- Job: give a ball bearing a true seat in the side of a printed nylon camera ball, which tilts on it.
- Bearing: 6802, 15 × 24 × 5 mm, its outer face flush with the ball's flat side. The seat's shoulder may touch only the outer ring.
- Ball: a boss 32 mm across and 8 mm deep, measured from that flat side. Its pocket is made to suit the sleeve, but must keep at least 2 mm of wall and 1 mm of floor. The sleeve is bonded in on a mandrel that lines it up with the motor on the far side.
- Axle: 15 mm across, reaching 0.5 mm past the bearing, with a camera lead through its middle.
- Load: a ball of about 0.2 kg, turning through ±100°.
- Quantity: 60 a year.

Printed nylon isn't round enough for a thin bearing, which would bind or rattle. A metal ring takes over the fit, and the glue round it takes up the ball's errors.

I turn it from 6061-T6 bar. Seat and outside are cut in one set-up, so they run true to each other. The seat is 24.02 mm across and 5 mm deep, an easy fit for retaining compound. A 0.4 mm chamfer leads the bearing in.

Outside it measures 27 mm, which gives a wall of about 1.5 mm and leaves the boss 2.4 mm. It is 6.5 mm long, so a 1.5 mm shoulder lies behind the bearing. The shoulder's bore is 21.8 mm. It therefore touches only the outer ring, and clears the axle's end and the lead. The load is a few newtons, so stiffness while turning sets the wall, not strength.

CAD program (FreeCAD, mm):

```python
"""Bearing sleeve. A turned seat for the tilt bearing, bonded into the printed ball.
z = 0 is its inner end, behind the shoulder; the ball's flat side lies at z = 6.5."""

import FreeCAD as App
import Part
from FreeCAD import Vector

BEARING, HOUSING = (15, 24, 5), (21.8, 27, 6.5)  # 6802 and its sleeve: bore, diameter, length
BEARING_SEAT = BEARING[1] + 0.02  # H7, with retaining compound
HOUSING_PROFILE = ((BEARING_SEAT / 2 + 0.4, HOUSING[2]), (BEARING_SEAT / 2, HOUSING[2] - 0.4), (BEARING_SEAT / 2, HOUSING[2] - BEARING[2]), (HOUSING[0] / 2, HOUSING[2] - BEARING[2]),
                   (HOUSING[0] / 2, 0), (HOUSING[1] / 2, 0), (HOUSING[1] / 2, HOUSING[2]))

points = [Vector(x, 0, z) for x, z in HOUSING_PROFILE]
profile = Part.Face(Part.makePolygon(points + points[:1]))
sleeve = profile.revolve(Vector(0, 0, 0), Vector(0, 0, 1), 360)

result = sleeve
Part.show(result)
```
